Six rubber cords enter a control box through its 1.52 mm steel side wall, and this part backs up that wall from inside and seats their snap-in strain reliefs, each of which must hold a 156 N outward pull. The reliefs need 22.2 mm holes and grip at most 3.2 mm of total thickness; their centres, measured back from the door's front face and up from mid-height, are 33/31, 58/15, 83/-1, 33/-1, 58/-17 and 83/-33 mm, and the wall already has 23.6 mm holes there. The flat of the wall runs from 11.5 to 100 mm behind the door's front face; the box is used indoors and 120 are built a year.

The wall's holes are larger than the reliefs need, so this plate must catch the barbs and carry the pull. The nearest centres are 29.7 mm apart, which leaves only 6.1 mm of wall between holes; a second sheet stiffens that weak area.

I use flat 1.52 mm DC01, laser cut and spot welded to the wall. Together the two sheets are 3.04 mm, inside the 3.2 mm grip, with 0.16 mm left for paint on both faces. A plate 0.2 mm thicker would stop the barbs from snapping out.

The holes are 22.2 mm, leaving 7.5 mm webs. The outline follows the outer hole centres at 16 mm, so every hole has at least 4.9 mm of steel round it. The plate's rear edge comes to 99 mm, just clear of the wall's bend.

The model, in build123d:

```python
"""Entry plate. Doubles the webs between the cord entries against a pull on a cord."""

from build123d import *

T = 1.52
ENTRY_D, ENTRY_PITCH, ENTRY_STEP, ENTRY_FIRST = 22.2, 32, (25, -16), (33, 31)
ENTRIES = [(ENTRY_FIRST[0] + i * ENTRY_STEP[0], ENTRY_FIRST[1] + i * ENTRY_STEP[1] - row * ENTRY_PITCH)
           for row in range(2) for i in range(3)]
ENTRY_RIM = 16
CUT = Mode.SUBTRACT

with BuildPart() as plate:
    with BuildSketch():
        Polygon(*[ENTRIES[n] for n in (0, 3, 5, 2)], align=None)
        offset(amount=ENTRY_RIM)
        with Locations(*ENTRIES):
            Circle(ENTRY_D / 2, mode=CUT)
    extrude(amount=T)

result = plate.part
```
